A finger under a toy tank must reach a switch deep inside it. With the belly's outer face as zero and up positive, the button hole is 7.5 mm across and 2.1 mm long, and the switch's plunger starts at 24.2 mm, clicks after 1.0 mm at 3.5 N and can give 0.4 mm more. Two fixed guides with 3.7 mm holes stand on the axis, at 7.9 to 9.4 mm and at 20.2 to 21.7 mm. A finger may push with 30 N, which the switch's board must not carry, and nothing may stick out of the belly. One goes in each toy, 100,000 a year.

One ABS moulding spans the distance, so there is no lever or second piece to fit.

- **Head:** it starts at 7 mm across and is 2.1 mm long, so it ends flush with the belly and still sits 0.8 mm in the hole at full stroke. An 8.2 mm flange keeps it from falling out.
- **Stem:** it tapers from 3.3 to 2.9 mm for the mould and runs through both guides, which keep it upright. It ends 0.1 mm below the plunger, so the switch is never held half pressed.
- **Stop:** a cross rib, 5.8 mm wide and 1 mm thick, meets the lower guide after 1.3 mm. That is 0.2 mm past the click. On the 2.1 mm² that overlaps the guide, 30 N gives about 14 MPa.

The switch's own travel ends at 0.1 + 1.0 + 0.4 = 1.5 mm of the button's stroke. A stop just there would leave no margin: a stem 0.1 mm too long or a guide that yields would put part of the 30 N on the board. So the rib stops the button 0.2 mm earlier. Moulding tolerances still decide how much of the 0.2 mm on either side is left, and whether they stay within it has to be tested.

The part in CadQuery (millimetres):

```python
"""Button. The belly button, whose stem reaches the switch under the main board.

z = 0 is the flange's underside, 2.1 above the belly's outer face, and +z is up. AXLE_Z, BELLY_Z, BUTTON_Z and BOARD_Z are heights above the ground.
"""

from math import radians, tan
import cadquery as cq

DRAFT = 0.6
AXLE_Z = 20
BELLY_Z = 5.2
BUTTON_D = 7
BUTTON_FLANGE = 8.2
STEM_D = 3.2
BUTTON_HOLE_L = 2.1
BUTTON_PLAY = 0.1  # stroke before it meets the switch
BUTTON_Z = BELLY_Z + BUTTON_HOLE_L
GUIDE_Y = 6.15
GUIDE_T = 1.5
BOARD_Z = 34.4
SWITCH_H = 5
SWITCH_CLICK, SWITCH_OVER = 1.0, 0.4  # stroke to the contact, and what the silicone plunger gives after it
SWITCH_TRAVEL = SWITCH_CLICK + SWITCH_OVER
STOP_MARGIN = 0.2  # the button stops this far before the switch's travel ends
BUTTON_TRAVEL = BUTTON_PLAY + SWITCH_TRAVEL - STOP_MARGIN


def rib(x0, x1, y0, y1, z0, z1, draft=DRAFT):
    """A rib whose sizes hold at its free end z1, and which thickens toward its root z0."""
    grow = 2 * (z1 - z0) * tan(radians(draft))
    return (
        cq.Workplane("XY", origin=((x0 + x1) / 2, (y0 + y1) / 2, z0))
        .rect(x1 - x0 + grow, y1 - y0 + grow)
        .extrude(z1 - z0, taper=draft)
    )


top, stop = BOARD_Z - SWITCH_H - BUTTON_PLAY - BUTTON_Z, AXLE_Z - GUIDE_Y - GUIDE_T / 2 - 0.03 - BUTTON_TRAVEL - BUTTON_Z
stem_r = (STEM_D + 0.1) / 2

button = (
    cq.Workplane("XZ")
    .polyline([
        (0, -BUTTON_HOLE_L),
        (BUTTON_D / 2 - BUTTON_HOLE_L * tan(radians(2)), -BUTTON_HOLE_L),
        (BUTTON_D / 2, 0),
        (BUTTON_FLANGE / 2, 0),
        (BUTTON_FLANGE / 2, 0.9),
        (stem_r - 0.9 * tan(radians(0.5)), 0.9),
        (stem_r - top * tan(radians(0.5)), top),
        (0, top),
    ])
    .close()
    .revolve(360, (0, 0, 0), (0, 1, 0))
)
button = button.faces("<Z").edges().fillet(0.3)
button = button.faces(">Z").edges().chamfer(0.3)
button = button.union(rib(-2.9, 2.9, -0.5, 0.5, 0.5, stop))  # meets the lower guide 0.2 after the click and 0.2 before the switch's travel ends, to take a hard push off the board

result = button
```
